- What it joins: two half rings of coated braid that together make the innermost ring of an inflatable heat shield. There are two joints, so 2 sleeves a year.
- Ring: 815 mm from the shield's axis to the middle of the section.
- Inside of the braid at the joint: a 40-sided tube, 376 mm across its corners.
- Outside of the ring: straps lie there, so nothing may stand out.
- Pressure: 135 kPa in use; the relief valve opens at 160 kPa.
- The joint must carry the ring's end pull and hold gas.
- The ring is folded for launch and opens once in orbit.

At 160 kPa the gas pulls the two halves apart with π × 188² × 0.16 = 17.8 kN. Stitches alone would carry that through needle holes, and those leak. A sleeve bonded inside carries it in shear and closes the gap, and the gas presses it against the braid.

The sleeve is the same kind of lined, coated fabric braid as the ring, 2 mm thick, so it folds with it. It is set on a former with the same 40 flats; a round sleeve would leave a gap along each corner. Its outside measures 376 mm across corners and fills the ring.

It spans 21° of the ring, close to 300 mm along the middle line. Each half gets 149 mm of bond, or 176,000 mm², so the shear is 0.10 MPa on average. On the ring's inner side, where the sleeve is shortest, it is 0.13 MPa. Whether the bond stays tight after folding is to be tested.

CAD program (CadQuery, mm):

```python
"""Splice sleeve T1."""

import math
import cadquery as cq

TORUS_R, BRAID_T = 190, 2  # braid, cords, silicone and liner are one wall
FLATS = 40  # the former leaves 40 flats round the braid, 0.6 deep
FIRST_TORUS = 815
SLEEVE_L = 300  # a gas-tight sleeve is bonded inside each splice, and carries the 17.8 kN pull at 160 kPa with 0.10 MPa of shear


def braid(ring, r, first, span):
    return (
        cq.Workplane("XZ")
        .center(ring, 0)
        .polygon(FLATS, 2 * r)
        .polygon(FLATS, 2 * (r - BRAID_T))
        .revolve(span, (-ring, 0), (-ring, 1))
        .rotate((0, 0, 0), (0, 0, 1), first)
    )


sleeve_span = round(math.degrees(SLEEVE_L / FIRST_TORUS))

result = braid(FIRST_TORUS, TORUS_R - BRAID_T, -sleeve_span / 2, sleeve_span)
```
